- Four of these link the moving ends of two opposed pump bellows, so that one, as air squeezes it shut, pushes the other open.
- Datum: middle of the rod. The steel half rings that it spaces apart have their inner faces at ±93 mm.
- At each end an M5 screw reaches 9.8 mm into the rod through a 5.5 mm hole.
- It slides ±10 mm in a 10 mm bush with a PTFE slipper seal, which keeps 0.3 MPa of air from crossing. The seal is in place before the rod is pushed through.
- Up to two strokes each way a second, in dry air, without lubricant.
- Worst load: 0.9 kN in compression, when the pump runs dry onto a stop.
- 800 a year.

A rod that seals and slides needs a hard, smooth, true surface, so this is stainless bar, faced and tapped at both ends and then ground to 9.9 mm. That leaves 0.1 mm in the bush.

Strength doesn't set the diameter. At the tapped end about 41 mm² bears on the half ring, so 0.9 kN gives 22 MPa, and a 186 mm rod this thick is far from buckling.

Length matters more: four unequal rods would tilt the moving plates, so they are faced to 186 mm in matched sets.

Each end tapers from 9.9 to 9.1 mm over 1.5 mm, about 15° a side, so that it enters the slipper seal without cutting it. The M5 thread is 12 mm deep in a 15 mm drilled hole, which leaves the screw 2.2 mm before it runs out of thread.

The part in FreeCAD (millimetres):

```python
"""Coupling rod. Tapped at both ends, with a lead-in for the rod seal."""

import math

import FreeCAD as App
import Part
from FreeCAD import Vector

M5 = (5, 0.8)
POINT = 140
CHAMBER_END = 119
TRAVEL = 10
HALF_RING_T = 5
DISC_T = 11
ROD_D = 9.9
ROD_TIP_D = 9.1
ROD_LEAD = 1.5
ROD_TAPPED = 12
ROD_DRILLED = 15
DISC_Z = CHAMBER_END - TRAVEL - DISC_T
TIP_Z = DISC_Z - HALF_RING_T


def disc(d, z0, z1):
    return Part.makeCylinder(d / 2, z1 - z0, Vector(0, 0, z0))


def cone(d0, d1, z0, z1):
    return Part.makeCone(d0 / 2, d1 / 2, z1 - z0, Vector(0, 0, z0))


def point(d):
    return d / 2 / math.tan(math.radians(POINT / 2))


def drilled(d, top, depth):
    """A blind hole down from top, with the drill's point."""
    hole = disc(d, top - depth, top)
    return hole.fuse(cone(0, d, top - depth - point(d), top - depth))


def core(thread):
    """The tap drill of a metric thread."""
    return round(thread[0] - thread[1], 1)


rod = disc(ROD_D, 0, TIP_Z - ROD_LEAD)
rod = rod.fuse(cone(ROD_D, ROD_TIP_D, TIP_Z - ROD_LEAD, TIP_Z))
rod = rod.cut(drilled(core(M5), TIP_Z, ROD_DRILLED))
rod = rod.cut(disc(M5[0], TIP_Z - ROD_TAPPED, TIP_Z))
rod = rod.fuse(rod.mirror(Vector(0, 0, 0), Vector(0, 0, 1)))

result = rod
Part.show(result)
```
